Body of a rotary indexing table that stands on a milling machine. Distances run back from its front face and out from the spindle axis.

- Spindle axis 160 mm above the machine table; keyed to an 18 mm T-slot and held by strap clamps at front and rear.
- Main bearing: 180 mm outside, 25 wide, rear face 33 back.
- Friction face 146 back, radius 78 to 100, taking up to 17 kN forwards from a 200 mm piston behind it.
- Rear case: 204 mm spigot, seated 205 back.
- Worm across the spindle, 80 back and 88 below: a 60 mm bearing sleeve on one side, a 47 mm bearing on the other, 3.1 kN along it.
- Inside turns a wheel of 75 mm radius, 68 to 92 back.
- Holds 0.6 litres of oil; coolant outside.
- Bores must stay true for years.
- 300 a year.

The bores must keep their places under clamp and worm loads, so this is grey iron GJL-300, which damps cutting vibration and stays put after stress relief. It is a cored sand casting; 300 a year pays for the pattern.

The block is 244 wide, 205 deep and 278 high. Its bores step down from both ends, 180, 164 and 156 mm from the front and 204 and 200 from the rear, so each seat is reached straight on. The step from 180 to 164 is the main bearing's shoulder.

The cored room is 102 mm to each side at spindle height, leaving 20 mm walls. At the worm it narrows to 70, leaving 52 mm of iron round the bearings. Chamfers of 57 mm take off the idle top corners and save nearly 5 kg.

A front ledge 22 high and a rear notch above the same height take the strap clamps. The keyway is 18 wide and 5 deep.

The model, in CadQuery:

```python
"""Housing. x = 0 is the front face, and the block lies toward -x; z = 0 is the base, with the spindle axis at z = 160."""

import cadquery as cq
from math import cos, radians, sin

WIDTH, DEPTH, HEIGHT, CENTRE = 244, 205, 278, 160
SIDE, CORNER, CORNER_R = WIDTH / 2, 57, 8
FOOT_L, FOOT_H, NOTCH_L, NOTCH_H = 20, 22, 12, 16  # front ledge and rear notch for the table clamps
KEY_W = 18
KEY_H = 5
BLOCK_X = (-20, -170)
ROOM_X, ROOM_R = (-110, -42), 8  # cored gear room
ROOM = [(70, 29), (70, 112), (102, 144), (102, 208), (60, 250)]
SUMP_X, SUMP_Y, SUMP_TOP, SUMP_R, SUMP_CORNER = (-176, -122), 90, 72, 114, 5  # it runs on under the clamp
EYE_X = -122
PLATE_AT = (-124, 196)
LABEL_AT = (-174, 158)
PLATE_RIVETS, LABEL_RIVETS = [(u, v) for u in (-35, 35) for v in (-19, 19)], [(-12, 0), (12, 0)]
G14, G12 = 13.16, 20.96  # pipe threads G1/4 and G1/2
PITCH = {4: 0.7, 5: 0.8, 6: 1, 8: 1.25, 12: 1.75, G14: 1.337, G12: 1.814}
TAP = {4: 10, 5: 12, 6: 15, 8: 18, 12: 25, G14: 12.5}  # depth of blind threads
PIN_SEAT, PIN_IN = 7.98, 14  # the reamer for a pressed dowel 8, and how deep the dowel sits
LEAD_IN = 1.5
RING_BOLTS = (101, 8, 22.5)
MAIN_OUT = 90
MAIN_W = 25
MAIN_X = -8
SHOULDER_R = 82
HUB_X = MAIN_X - MAIN_W
REAR_BOLTS = (108, 8, 22.5)
CLAMP_X = -146
CLAMP_IN = 78
STRAPS = (94.5, 4, 0)
STRAP_PITCH = 10
PISTON_R = 100
GALLERY_X = -168
GALLERY_R = 102
SPRINGS = [(94, 4, 45 + side) for side in (-4, 4)]
SPRING_D = 9
SPRING_POCKET = 18
PORT_X, PORT_Z, SWITCH_Z, AIR_D = -176, 180, 208, 6  # G1/4 air ports
WORM_X = -80
WORM_Z = 72
SEAT_R = 23.5
SLEEVE_R = 30
CAP_BOLTS = (36.5, 4, 45)
CASE_BOLTS, CASE_PINS = [(u, v) for u in (-40, 102) for v in (-48, 48)], [(-20, 62), (80, 62)]
DRAIN_AT = (0, -37)
OILWAY_D = 10
COVER_BOLTS = [(u, v) for u in (-47, 47) for v in (-39, 43)]
SENSOR_X = -58
FLANGE_PILOT = 10
FLANGE_BOLTS = (20.5, 2, 120)
LID_X, LID_R, LID_T, LID_PILOT, LID_BOLTS = -72, 35, 8, 20, (28, 4, 45)
ON_AXIS = cq.Location(cq.Plane(origin=(0, 0, CENTRE), xDir=(0, 1, 0), normal=(1, 0, 0)))
ON_WORM = cq.Location(cq.Plane(origin=(WORM_X, 0, WORM_Z), xDir=(-1, 0, 0), normal=(0, 1, 0)))
ON_LID = cq.Location((LID_X, 0, HEIGHT))
FLIP = cq.Location((0, 0, 0), (180, 0, 0))


def near(x, z):
    return cq.Location((x, -SIDE, z), (90, 0, 0))


def far(x, z):
    return cq.Location((x, SIDE, z), (-90, 0, 0))


def circle(bolts):
    radius, count, first = bolts
    return [(radius * cos(a), radius * sin(a)) for a in (radians(first + 360 * k / count) for k in range(count))]


def spots(frame, places, z=0, turn=cq.Location()):
    return [frame * cq.Location((u, v, z)) * turn for u, v in places]


RIVETS = spots(near(*PLATE_AT), PLATE_RIVETS) + spots(near(*LABEL_AT), LABEL_RIVETS)
PORTS = [near(PORT_X, PORT_Z), far(PORT_X, PORT_Z), far(PORT_X, SWITCH_Z)]
ON_STRAPS = [cq.Location((0, 0, 0), (0, 0, 360 * k / STRAPS[1])) * cq.Location((STRAPS[0], 0, 0)) for k in range(STRAPS[1])]
STRAP_HOLES = [(0, -STRAP_PITCH / 2), (0, STRAP_PITCH / 2)]
STRAP_SCREWS = [place for strap in ON_STRAPS for place in spots(ON_AXIS * strap, STRAP_HOLES, CLAMP_X, FLIP)]
SPRING_SEATS = [place for bolts in SPRINGS for place in spots(ON_AXIS, circle(bolts), CLAMP_X, FLIP)]
HOUSING_TAPS = [  # thread, depth, places with z out of the housing
    (4, TAP[4], spots(near(SENSOR_X, CENTRE), circle(FLANGE_BOLTS))),
    (5, TAP[5], spots(ON_LID, circle(LID_BOLTS), -LID_T)),
    (5, 14, STRAP_SCREWS),
    (6, TAP[6], spots(ON_AXIS, circle(RING_BOLTS)) + spots(ON_AXIS, circle(REAR_BOLTS), -DEPTH, FLIP)
        + [cq.Location((x, 0, KEY_H)) * FLIP for x in BLOCK_X]),
    (6, 20, spots(ON_WORM, circle(CAP_BOLTS), -SIDE, FLIP)),  # for the worm's bearing sleeve: its screws go deeper as the shim under its flange is ground thinner
    (8, TAP[8], spots(ON_WORM, COVER_BOLTS, -SIDE, FLIP) + spots(ON_WORM, CASE_BOLTS, SIDE)),
    (12, TAP[12], [cq.Location((EYE_X, 0, HEIGHT))]),
    (G14, TAP[G14], PORTS)]
HOUSING_HOLES = [  # diameter, depth, places
    (2, 7, RIVETS), (AIR_D, 36, PORTS), (OILWAY_D, 56, spots(ON_WORM, [DRAIN_AT], SIDE)),
    (SPRING_D + 0.5, SPRING_POCKET, SPRING_SEATS)]
HOUSING_PINS = spots(ON_WORM, CASE_PINS, SIDE)
WORM_BORES = [(SLEEVE_R, 62, near(WORM_X, WORM_Z)), (SEAT_R, 62, far(WORM_X, WORM_Z))]  # radius, depth, place
COVER_BORES = [(FLANGE_PILOT, 28, near(SENSOR_X, CENTRE)), (LID_PILOT, 24, ON_LID * cq.Location((0, 0, -LID_T)))]
SPINDLE_BORE = [  # radius, x, with a chamfer of 1 at both mouths
    (GALLERY_R + 1, -DEPTH), (GALLERY_R, 1 - DEPTH), (GALLERY_R, GALLERY_X - 2), (PISTON_R, GALLERY_X),
    (PISTON_R, CLAMP_X), (CLAMP_IN, CLAMP_X), (CLAMP_IN, WORM_X), (SHOULDER_R, WORM_X),
    (SHOULDER_R, HUB_X), (MAIN_OUT, HUB_X), (MAIN_OUT, -1), (MAIN_OUT + 1, 0)]


def core_size(d):
    return round((d - PITCH[d]) * 10 + 0.01) / 10


def mirrored(half):
    return half + [(-y, z) for y, z in half[::-1]]


def sump(start, end, half_width):
    return (
        cq.Workplane("YZ", origin=(start, 0, 0))
        .moveTo(0, ROOM[0][1])
        .rect(2 * half_width, SUMP_TOP - ROOM[0][1], centered=(True, False))
        .extrude(end - start)
        .moveTo(0, CENTRE)
        .circle(SUMP_R)
        .cutBlind(end - start)
        .edges()
        .fillet(SUMP_CORNER)
    )


def gear_room():
    rear, neck = sump(*SUMP_X, SUMP_Y), sump(SUMP_X[1] - 15, ROOM_X[0] + 15, ROOM[0][0] - 15)
    return (
        cq.Workplane("YZ", origin=(ROOM_X[0], 0, 0))
        .polyline(mirrored(ROOM))
        .close()
        .extrude(ROOM_X[1] - ROOM_X[0])
        .edges()
        .fillet(ROOM_R)
        .union(neck)
        .union(rear)
    )


foot = cq.Workplane().box(FOOT_L, WIDTH, FOOT_H, centered=(False, True, False))
keyway = cq.Workplane().box(3 * DEPTH, KEY_W, KEY_H, centered=(True, True, False))
notch = cq.Workplane(origin=(-DEPTH, 0, FOOT_H)).box(2 * NOTCH_L, WIDTH, NOTCH_H, centered=(True, True, False))
bore = (
    cq.Workplane("XY", origin=(0, 0, CENTRE))
    .polyline([(-DEPTH, 0), *[(x, r) for r, x in SPINDLE_BORE], (0, 0)])
    .close()
    .revolve(360, (0, 0, 0), (1, 0, 0))
)

housing = (
    cq.Workplane("YZ")
    .polyline(mirrored([(SIDE, 0), (SIDE, HEIGHT - CORNER), (SIDE - CORNER, HEIGHT)]))
    .close()
    .extrude(-DEPTH)
    .edges("|X")
    .edges("<<Z[1]")
    .fillet(CORNER_R)
    .union(foot)
    .cut(keyway)
    .cut(notch)
    .cut(gear_room())
    .cut(bore)
    .copyWorkplane(cq.Workplane("XY"))
)
housing = housing.pushPoints([ON_LID]).hole(2 * LID_R, LID_T)
for radius, depth, place in WORM_BORES + COVER_BORES:
    housing = housing.pushPoints([place]).cskHole(2 * radius, 2 * (radius + LEAD_IN), 90, depth)
for d, depth, places in [*HOUSING_HOLES, (PIN_SEAT, PIN_IN + 3, HOUSING_PINS)]:
    housing = housing.pushPoints(places).hole(d, depth)
for d, depth, places in HOUSING_TAPS:
    housing = housing.pushPoints(places).hole(d, depth)
    housing = housing.pushPoints(places).hole(core_size(d), depth + 3 * PITCH[d])

result = housing
```
